We need the black slatted cover that bulges from each side of a model grader's engine hood. It should read as horizontal slats from arm's length.

Datum: x forward, z up, y outward from the hood's side face. The hood wall is 1.0 mm thick and has two 1.4 mm holes at z 0, x −7.0 and x +5.0. They sit at the same x on the left and right sides.

Room: the frame below starts at z −2.7, and louvres begin at x −11.2 behind and at z +2.57 above. The cab deck swings to x +8.3 when the model bends. The rear tyres run at y 4.1.

It carries no load beyond a finger's touch. Two per model, 40,000 a year.

With the holes on one line and at the same x on both sides, a panel that is alike above and below z 0 fits left and right when turned over. One tool then makes all 40,000.

It is black ABS, so it needs no paint. Four ribs 1.0 mm high at a pitch of 1.3 mm leave grooves 0.4 mm deep that read as slats. The panel is 17.9 mm long and 5.1 mm high and bulges 3.2 mm, which leaves 0.9 mm to the tyres.

At that depth a solid block would sink, so a pocket 1.5 mm deep is cored from the back. Two 1.2 mm pegs, as long as the hood wall is thick, locate it for gluing with 0.1 mm all round. Cavity and core part at the back face: ribs on one side, pegs and pocket on the other.

CAD program (FreeCAD, mm):

```python
"""Side panel. Ribbed, and alike above and below, so that one moulding serves both sides."""

import math

import FreeCAD as App
import Part
from FreeCAD import Vector

PEG_D = 1.2
HOOD_WALL = 1.0
PANEL_PEGS = (-7.0, 5.0)
PANEL_PLAN = [(-11.5, -1), (-11.5, 1.1, 0.5), (-3.0, 3.2, 4), (5.4, 3.2, 2), (8.2, 1.0, 0.6), (8.2, -1)]
PANEL_FACE = [(-10.6, -1.9, 0.5), (-3, -2.55, 4), (7.3, -2.55, 0.8), (7.3, 2.55, 0.8), (-3, 2.55, 4), (-10.6, 1.9, 0.5)]


def outline(corners, z):
    """Closed wire at height z through corners (u, v) or (u, v, radius)."""
    points = [Vector(c[0], c[1], z) for c in corners]
    path = []
    for i, (u, v, *r) in enumerate(corners):
        point = points[i]
        if not r:
            path.append([point])
            continue
        back = (points[i - 1] - point).normalize()
        ahead = (points[(i + 1) % len(points)] - point).normalize()
        inward = (back + ahead).normalize()
        half = back.getAngle(ahead) / 2
        length = r[0] / math.tan(half)
        middle = point + inward * (r[0] / math.sin(half) - r[0])
        path.append([point + back * length, middle, point + ahead * length])

    edges = []
    for here, following in zip(path, path[1:] + path[:1]):
        if len(here) == 3:
            edges.append(Part.Arc(*here).toShape())
        edges.append(Part.LineSegment(here[-1], following[0]).toShape())
    return Part.Wire(edges)


def prism(corners, start, end):
    """Extrudes corners (u, v) or (u, v, radius) along Z."""
    return Part.Face(outline(corners, start)).extrude(Vector(0, 0, end - start))


def upright(shape):
    """Turns a shape drawn in XY into the XZ plane, its Z to -Y."""
    return shape.rotated(Vector(0, 0, 0), Vector(1, 0, 0), 90)


panel = prism([(x, y - 0.4, *r) for x, y, *r in PANEL_PLAN], -2.6, 2.6)
for z in (-1.95, -0.65, 0.65, 1.95):
    rib = prism(PANEL_PLAN, z - 0.5, z + 0.5)
    rib = rib.makeFillet(0.3, [e for e in rib.Edges if e.BoundBox.ZLength < 0.01])
    panel = panel.fuse(rib)
panel = panel.common(upright(prism(PANEL_FACE, -4, 0)))

# cored
sections = []
for depth in (0, 1.5):
    inset = depth * math.tan(math.radians(2))
    x, z, r = 7.1 / 2 - inset, 2.6 / 2 - inset, 0.5 - inset
    corners = [(0.05 - x, -z, r), (0.05 + x, -z, r), (0.05 + x, z, r), (0.05 - x, z, r)]
    sections.append(outline(corners, -depth))
core = upright(Part.makeLoft(sections, True, True))
panel = panel.cut(core)

pegs = []
for x in PANEL_PEGS:
    peg = Part.makeCylinder(PEG_D / 2, HOOD_WALL, Vector(x, 0, 0), Vector(0, -1, 0))
    pegs.append(peg.makeFillet(0.15, [e for e in peg.Edges if e.BoundBox.YMax < -HOOD_WALL / 2]))

result = panel.multiFuse(pegs).removeSplitter()
Part.show(result)
```
